Inside the bottom of a cart's control column, one piece must join the column's two steel sides to a flat seat below, and take a moment of 114 N m in any direction when someone leans on the top. The sides are parallel, 136 mm apart inside, and run back from x = -10; the seat spans x = -8 to 123 and has M6 threads at (2, ±30) and (112, ±52), with y from the centre plane. A cable connector with a 40 × 76 mm flange stands on the seat at (62, 0) and must pass through as the column is lowered; 60 pieces a year are needed, for indoor use.

A flat plate welded between the sides does the whole job, and it also sets their distance. I cut it by laser from S235, which welds well to a steel column. It is 136 mm wide and runs from x = -10 to 123.

A 60 × 86 mm window lets the connector through with 10 mm to spare fore and aft and 5 mm at each side. That leaves a strip 42 mm long in front of it, which carries the two front screws.

When the column is pushed backward it tips about the rear edge, 121 mm from those screws. Each then pulls 114,000 / 121 / 2 = 471 N, 38 mm from the nearest side. With 6 mm of thickness, and less a 7 mm hole, the strip's section modulus is 210 mm³, and the stress is 85 MPa. The 7 mm holes give the M6 screws 0.5 mm of play all round for weld distortion.

The model, in build123d:

```python
"""Column foot."""

from math import acos, sin, tan
from build123d import *

def both(*points):
    """The points and their mirror images about the centre plane."""
    return [(p[0], s * p[1]) for p in points for s in (-1, 1)]


SKIN = 2
NOSE_X = -10
CABLE_WAY = (62, 0)
COLUMN_R = 70
COLUMN_IN = COLUMN_R - SKIN
SEAT_T = 6
SEAT_X1 = 123
COLUMN_BOLTS = both((2, 30), (112, 52))
HARNESS = (34, 50)
MODULE_HOLE = 7
CUT = Mode.SUBTRACT
PLAN = Plane.XY


def block(x0, x1, y0, y1, z0, z1, mode=Mode.ADD):
    with Locations(((x0 + x1) / 2, (y0 + y1) / 2, (z0 + z1) / 2)):
        Box(abs(x1 - x0), abs(y1 - y0), abs(z1 - z0), mode=mode)


def rods(plane, points, d, a, b, mode=Mode.ADD):
    """Cylinders square to the plane, from a to b along its normal."""
    with Locations(*[plane.location * Pos(u, v, (a + b) / 2) for u, v in points]):
        Cylinder(d / 2, abs(b - a), mode=mode)


def holes(plane, points, d, a, b):
    rods(plane, points, d, a, b, CUT)


def outline(points, radii=0, plane=PLAN):
    """A polygon with a radius at each corner."""
    radii = radii if isinstance(radii, list) else [radii] * len(points)
    with BuildSketch(plane) as sketch:
        with BuildLine():
            add(rounded_path([Vector(*p) for p in points], radii, True))
        make_face()
    return sketch.sketch


def rounded_path(points, radii, closed=False):
    """Lines and tangent arcs along a row of points."""
    ends, arcs, count = [], [], len(points)
    for k, (p, r) in enumerate(zip(points, radii)):
        if not r:
            ends.append((p, p))
            continue
        back, on = (points[k - 1] - p).normalized(), (points[(k + 1) % count] - p).normalized()
        half = acos(back.dot(on)) / 2
        ends.append((p + back * (r / tan(half)), p + on * (r / tan(half))))
        arcs.append(Edge.make_three_point_arc(ends[-1][0], p + (back + on).normalized() * (r / sin(half) - r), ends[-1][1]))
    runs = [(a[1], b[0]) for a, b in zip(ends, ends[1:] + ends[:closed])]
    return Wire.combine(arcs + [Edge.make_line(a, b) for a, b in runs if (b - a).length > 1e-6])[0]


def rectangle(length, width, r=0, at=(0, 0), plane=PLAN):
    return outline([(at[0] + s * length / 2, at[1] + t * width / 2) for s, t in ((-1, -1), (1, -1), (1, 1), (-1, 1))], r, plane)


def prism(sketch, plane, a, b, mode=Mode.ADD):
    """Extrudes a sketch that lies on the plane from a to b along its normal."""
    extrude(sketch.moved(Location(plane.z_dir * a)), b - a, dir=plane.z_dir, mode=mode)


with BuildPart() as part:
    block(NOSE_X, SEAT_X1, -COLUMN_IN, COLUMN_IN, 0, SEAT_T)
    prism(rectangle(HARNESS[0] + 26, HARNESS[1] + 36, 6, CABLE_WAY), PLAN, 0, SEAT_T, CUT)
    holes(PLAN, COLUMN_BOLTS, MODULE_HOLE, 0, SEAT_T)

result = part.part
```
